Two of these carry a drone's battery plate below a pair of rails. The battery is moved along the rails by hand to balance the craft.

- Rails: 10 mm carbon tubes, 60 mm apart. Datum: midway between them, at the height of their axes.
- The battery plate's upper face is 30 mm below. It has 2.7 mm holes at ±10 mm and 2.3 mm holes at ±5 mm across the rails, and is 2 mm thick.
- A deck lies 11.5 mm above the rails' axes.
- Each bracket carries 30 N downward in a hard landing.
- It must hold 6 N along the rails, and slide under a firm push without tools.
- The weight must not be able to pull it off the rails.
- One rail can be fitted endwise after the bracket.
- Rain and damp, -10 to 45 °C; 20,000 a year.

The grip comes from spring, which must last in the wet. Acetal takes up little water, so the bracket is injection moulded in it, parted at the middle of its web.

It is a V with a jaw at each tip. The free bore is 9.7 mm, and a 10 mm rail springs it open by 0.3 mm; that gives the friction. The lips stand 8.8 mm apart, so a rail snaps in from the side. Both mouths face outward, at right angles to the weight. The first rail is clipped in, and the second goes in endwise and locks the bracket on.

The arms are 10 mm wide with 1.6 mm walls round a thin web. The weight hangs on the upper lip of each jaw, whose section the lead-ins at the bore's ends thin to 3.6 mm³: 15 N × 5.6 mm / 3.6 mm³ = 23 MPa, on top of the spring's own stress.

Two 2 mm pegs locate the battery plate, and pilot holes take 2.2 mm tapping screws. The jaws will relax with time, so their hold needs a long test.

The model, in FreeCAD:

```python
"""Battery bracket."""

import math

import FreeCAD as App
import Part
from FreeCAD import Vector


def tan(angle):
    return math.tan(math.radians(angle))


SIDES = (1, -1)
DRAFT = 0.75
LEAD_IN = 0.4
PILOT_D = 1.85
PILOT_L = 7.1
RAIL_D = 10
RAIL_X = 30
PEG_H = 1.4
RAIL_LEAD_IN = 0.7  # on the radius, at both ends of each jaw's bore
BRACKET_DROP = 30
BRACKET_T = 10
BRACKET_HALF, BRACKET_CROOK, BRACKET_BASE, BRACKET_BEND, BRACKET_SCREW_X = 15, 12, 8.2, 4, 10
BRACKET_OUTER, BRACKET_INNER = (1.5, -5.5), (-6.2, 0)  # where the arm's two edges meet the jaw, from the rail's axis
BRACKET_WALL, BRACKET_BOSS_D = 1.6, 5.2
BRACKET_PEG_D = 2
BRACKET_PEG_X = 5
JAW_BORE, JAW_WALL, JAW_THROAT, JAW_FLARE, JAW_REACH = 9.7, 1.6, 3.8, 17, 3.3
HEEL_R = 0.01  # the draft opens this into a slim cone
RECESS_R = 0.5


def unit(vector):
    return Vector(vector).normalize()


def left_of(direction):
    return Vector(-direction.y, direction.x, 0)


def corner(before, at, after, inset, radius=0):
    """A corner of a counterclockwise profile, moved inwards: one point, or the start, middle and end of an arc."""
    n, m = left_of(unit(at - before)), left_of(unit(after - at))
    bisector = (n + m) * (1 / (1 + n.dot(m)))
    if not radius:
        return [at + bisector * inset]
    side = 1 if n.cross(m).z > 0 else -1
    centre = at + bisector * (side * radius)
    r = side * radius - inset
    return [centre - n * r, centre - unit(bisector) * r, centre - m * r]


def both_sides(corners):
    return corners + [[Vector(-p.x, p.y, 0) for p in reversed(c)] for c in reversed(corners)]


def draw(corners, z):
    """A closed wire at height z, straight from each corner to the next."""
    edges = []
    for last, this in zip(corners[-1:] + corners[:-1], corners):
        if (this[0] - last[-1]).Length > 1e-6:
            edges.append(Part.LineSegment(last[-1], this[0]).toShape())
        if len(this) == 3:
            edges.append(Part.Arc(*this).toShape())
    wire = Part.Wire(edges)
    wire.translate(Vector(0, 0, z))
    return wire


def make_battery_bracket():
    """A V with a sprung jaw at each tip; z runs along the rails, and the battery plate lies on y = 0."""
    half_t = BRACKET_T / 2
    heel, crook = Vector(BRACKET_HALF, 0, 0), Vector(BRACKET_CROOK, BRACKET_BASE, 0)
    outer, inner = (Vector(RAIL_X + x, BRACKET_DROP + y, 0) for x, y in (BRACKET_OUTER, BRACKET_INNER))
    top = Vector(0, BRACKET_BASE, 0)
    jaw = Vector(RAIL_X, BRACKET_DROP, 0)
    jaw_r = JAW_BORE / 2 + JAW_WALL
    lip = JAW_THROAT + JAW_REACH * tan(JAW_FLARE)

    def on_both_sides(shape):
        return [shape, shape.mirror(Vector(0, 0, 0), Vector(1, 0, 0))]

    def vee(inset, z):
        foot = Vector(BRACKET_HALF, -1, 0)
        return draw(both_sides([
            corner(Vector(0, -1, 0), foot, heel, inset),
            corner(foot, heel, outer, inset, HEEL_R),
            corner(heel, outer, inner, inset),
            corner(outer, inner, crook, inset),
            corner(inner, crook, top, inset, BRACKET_BEND),
        ]), z)

    def recess(inset, z):
        wall = BRACKET_WALL + inset
        r = RECESS_R - inset
        ends = []
        # small rounds between the arm's two walls and the jaw
        for start, end, down in ((heel, outer, -1), (inner, crook, 1)):
            along = unit(end - start)
            n = left_of(along)
            h = (start - jaw).dot(n) + BRACKET_WALL + RECESS_R
            k = math.sqrt((jaw_r + RECESS_R) ** 2 - h ** 2)
            centre = jaw + n * h + along * (down * k)
            to_jaw = unit(jaw - centre)
            ends.append([centre - n * r, centre + unit(to_jaw - n) * r, centre + to_jaw * r])
        first, second = ends[0], ends[1][::-1]
        middle = jaw + unit(first[-1] + second[0] - jaw * 2) * (jaw_r + inset)
        return draw(both_sides([
            corner(Vector(0, 0, 0), heel, outer, wall),
            first,
            [first[-1], middle, second[0]],
            second,
            corner(inner, crook, top, wall, BRACKET_BEND),
        ]), z)

    def throat(inset, z):
        points = [jaw + Vector(x, y, 0) for x, y in (
            (0, -JAW_THROAT), (JAW_REACH, -lip), (JAW_REACH, -RAIL_D), (RAIL_D, 0),
            (JAW_REACH, RAIL_D), (JAW_REACH, lip), (0, JAW_THROAT))]
        count = len(points)
        return draw([corner(points[i - 1], points[i], points[(i + 1) % count], inset) for i in range(count)], z)

    # upper half
    draft = half_t * tan(DRAFT)
    bracket = Part.makeLoft([vee(0, 0), vee(draft, half_t)], True, True)
    bracket = bracket.fuse(on_both_sides(Part.makeCone(jaw_r, jaw_r - draft, half_t, jaw))).removeSplitter()

    bore = Part.makeCylinder(JAW_BORE / 2, BRACKET_T, jaw - Vector(0, 0, 1))
    sink = RAIL_LEAD_IN / tan(30)
    lead_in = Part.makeCone(JAW_BORE / 2, JAW_BORE / 2 + RAIL_LEAD_IN, sink, jaw + Vector(0, 0, half_t - sink))
    opening = Part.makeLoft([throat((half_t + 1) * tan(DRAFT), -1), throat(0, half_t)], True, True)
    for tool in (bore, lead_in, opening):
        bracket = bracket.cut(on_both_sides(tool))

    depth = (BRACKET_T - BRACKET_WALL) / 2
    bracket = bracket.cut(Part.makeLoft([recess(depth * tan(1.5), half_t - depth), recess(0, half_t)], True, True))

    bracket = bracket.fuse(bracket.mirror(Vector(0, 0, 0), Vector(0, 0, 1))).removeSplitter()
    bracket = bracket.cut(Part.makeBox(100, 10, 20, Vector(-50, -10, -10)))

    # screw bosses and pegs
    up, down = Vector(0, 1, 0), Vector(0, -1, 0)
    screws = [Vector(s * BRACKET_SCREW_X, 0, 0) for s in SIDES]
    bosses = [Part.makeCylinder(BRACKET_BOSS_D / 2, BRACKET_BASE - BRACKET_WALL / 4, p, up) for p in screws]
    bracket = bracket.fuse(bosses).removeSplitter()
    bracket = bracket.cut([Part.makeCylinder(PILOT_D / 2, PILOT_L, p, up) for p in screws])
    pegs = []
    for s in SIDES:
        peg = Part.makeCylinder(BRACKET_PEG_D / 2, PEG_H, Vector(s * BRACKET_PEG_X, 0, 0), down)
        pegs.append(peg.makeChamfer(LEAD_IN, [e for e in peg.Edges if e.CenterOfMass.y < -PEG_H + 0.01]))
    return bracket.fuse(pegs).removeSplitter()


result = make_battery_bracket()
Part.show(result)
```
